The upper run of a rubber track rests on pairs of small rollers, and this part holds one pair's axle above a rail. Datum: the axle's centre at its lowest setting.

- Axle: 20 mm seat, pressed in; the rollers start 29 mm to each side.
- Height must adjust upward by 15 mm and then be locked.
- Rail top: 42 mm below. On it, over a 35 mm round hole, lies a 9.5 mm guide with a slot 19.6 mm across the robot and 28.6 mm along it.
- An M10 cross bolt passes through the rail 67 mm below the datum and can clamp the part between spacers.
- The rail's top is free for a jacking screw 54 mm ahead.
- Track horns leave 22 mm between them; steel bars pass 31 mm above.
- A suspension hub lies 109 mm below.
- Load: 44 N at rest, ten times that in bumps. Mud.
- 480 a year.

The slot in the guide and the gap between the horns both ask for a plate about 19 mm thick, so the part is one laser profile in 19.05 mm S355. The axle hole is then finished and the jack thread drilled.

A 28 mm wide leg slides in the guide. Its slot, 11.1 mm wide with 15 mm between end centres, lets the part rise while the M10 bolt stays put; tightening that bolt locks it. The leg ends 96 mm below the axle, 13 mm above the hub.

An ear, 14 mm thick, reaches forward to an M10 thread 54 mm ahead. A screw in it pushes on the rail and lifts the carrier. In a 440 N bump the ear bends with 440 × 40 mm = 18 N m where it meets the leg, about 28 MPa.

Round the 20 mm axle hole the head is 40 mm wide and ends 20 mm above the axle, 11 mm under the track's bars.

CAD program (CadQuery, mm):

```python
"""Roller carrier."""

import cadquery as cq

PLATE_19 = 19.05
CLEAR = {3: 3.4, 4: 4.5, 5: 5.5, 6: 6.6, 8: 9, 10: 11, 12: 13}
ROLLERS = [(-80, 378), (197, 378)]
ROLLER = dict(bearing="6002", seat=20, seal=26, cap=54, pcd=43, screw=4)
DAMPER_TOP_Z = 311
JACK_Y = -54
JACK_ARM = (-32, -18)
LEG_WIDTH = 28
ROLLER_LIFT = 15


bolt, leg = DAMPER_TOP_Z - ROLLERS[0][1], LEG_WIDTH / 2
toe, (low, high) = bolt - ROLLER_LIFT - leg, JACK_ARM

body = (
    cq.Workplane("XY")
    .polyline([(JACK_Y - 14, low), (-leg, low), (-leg, toe), (leg, toe), (leg, -26), (20, -14), (20, 20), (-20, 20), (-20, high), (JACK_Y - 14, high)])
    .close()
    .extrude(PLATE_19 / 2, both=True)
    .edges(cq.selectors.NearestToPointSelector((20, -14, 0))).fillet(8)
    .edges(cq.selectors.NearestToPointSelector((-20, high, 0))).fillet(6)
    .edges("|Z and <X").fillet(3)
    .edges("|Z and <Y").fillet(6)
    .edges("|Z and >Y").fillet(16)
)

slot_width = CLEAR[10] + 0.1
slot = (
    cq.Workplane("XY")
    .center(0, bolt - ROLLER_LIFT / 2)
    .slot2D(ROLLER_LIFT + slot_width, slot_width, 90)
    .extrude(PLATE_19, both=True)
)
seat = cq.Workplane("XY").circle(ROLLER["seat"] / 2).extrude(PLATE_19, both=True)
jack_hole = cq.Workplane("XZ", origin=(JACK_Y, 0, 0)).circle(10 / 2).extrude(40)

result = body.cut(slot).cut(seat).cut(jack_hole)
```
